In a double-acting gripper cylinder with an oval bore of 30 x 38.5 mm, this piston moves 10 mm under air at up to 8 bar, which is 769 N, and drives a 9.44 mm steel rod held by an M5 screw from below. Heights count from the lower stop, the floor of a 24 mm round recess in the base plate: the plate's rim is at 1.5, the rod's end at 2.5 with the piston down, the upper stop is the face of a 17 mm boss at 14, and the cylinder roof is at 20. An 11 mm well in the recess, with its floor at -4.1, takes the screw's head and the 9 mm bonded washer that seals the screw's hole. The piston must also carry a seal and a guide strip, and work magnetic switches that sit 18.8 mm to either side of the axis, in pairs 7 mm apart. A thousand are needed each year.

An oval cannot be turned, so the piston is milled from 6061-T6 bar in two set-ups and anodised. It is light and does not disturb the magnets.

The rim is 29.6 x 38.1 mm, 0.2 mm off the bore all round. Only a 2.5 x 1.55 mm PTFE strip and a 1.78 mm X-ring touch the wall, each in its own groove.

A 23 mm hub, 2 mm high, lands in the recess, and an 18 mm dish with its floor at 4 mm meets the boss after 10 mm of travel. At each stop 0.5 mm stays open between the rim and the face it approaches, so air can spread across it. The 9.6 mm pilot is loose on the rod, which lets the strip centre the piston before the screw is tightened.

Four pockets, 11 mm off the axis and 7 mm apart, put a 3 x 4 mm magnet behind each switch.

CAD program (CadQuery, mm):

```python
"""Piston."""

import cadquery as cq

EDGE = 0.3  # edge break and lead-in
SEAT_EDGE = 0.2  # lead-in of the pilot and the magnet pockets
BORE_W, BORE_L = 30, 38.5
X_GROOVE_W = 2.2
X_GLAND = 1.5
SENSOR_PITCH = 7
PISTON_H, PISTON_PLAY = 9.5, 0.4  # only the band and the seal touch the bore
HUB_D, HUB_H = 23, 2
DISH_D, DISH_Z = 18, 4
PILOT_D, PILOT_DEPTH = 9.6, 1.5  # loose on the rod: the band centres the piston before its screw is tightened
BAND_W, BAND_T, BAND_Z = 2.5, 1.55, 4.15  # groove for a 2.5 x 1.55 guide strip
BAND_PLAY = 0.08
PISTON_SEAL_Z = 7.3
CLEAR_M5 = 5.5
MAGNET_X = 11
MAGNET_SEAT_D, MAGNET_SEAT_DEPTH = 3.1, 4.2


def grid(dx, dy):
    """The corners of a centred rectangle, in order round it."""
    return [(sx * dx / 2, sy * dy / 2) for sx, sy in ((-1, -1), (1, -1), (1, 1), (-1, 1))]


MAGNETS = grid(2 * MAGNET_X, SENSOR_PITCH)


def level(z):
    """A horizontal workplane at height z."""
    return cq.Workplane("XY", origin=(0, 0, z))


def oval(z, less=0):
    """The bore's outline at height z, smaller across by less."""
    return level(z).slot2D(BORE_L - less, BORE_W - less, 90)


# Rim with the grooves for the guide band and the seal
piston = oval(HUB_H, PISTON_PLAY).extrude(PISTON_H - HUB_H).faces("|Z").edges().chamfer(EDGE)
for z, width, less in ((BAND_Z, BAND_W, 2 * BAND_T + BAND_PLAY), (PISTON_SEAL_Z, X_GROOVE_W, 2 * X_GLAND)):
    groove = oval(z).extrude(width / 2, both=True).cut(oval(z, less).extrude(width / 2, both=True))
    piston = piston.cut(groove)

# The hub and the floor of the dish are the end stops, and let the air reach both faces of the rim
piston = (
    piston.union(level(0).circle(HUB_D / 2).extrude(HUB_H))
    .cut(level(DISH_Z).circle(DISH_D / 2).extrude(PISTON_H))
    .copyWorkplane(level(DISH_Z))
    .pushPoints([(0, 0)])
    .cboreHole(CLEAR_M5, PILOT_D, PILOT_DEPTH)
    .edges("%CIRCLE")
    .filter(lambda e: abs(e.radius() - PILOT_D / 2) < 0.01 and abs(e.Center().z - DISH_Z) < 0.01)
    .chamfer(SEAT_EDGE)
    .copyWorkplane(level(PISTON_H))
    .pushPoints(MAGNETS)
    .cskHole(MAGNET_SEAT_D, MAGNET_SEAT_D + 2 * SEAT_EDGE, 90, MAGNET_SEAT_DEPTH)
)

result = piston
```
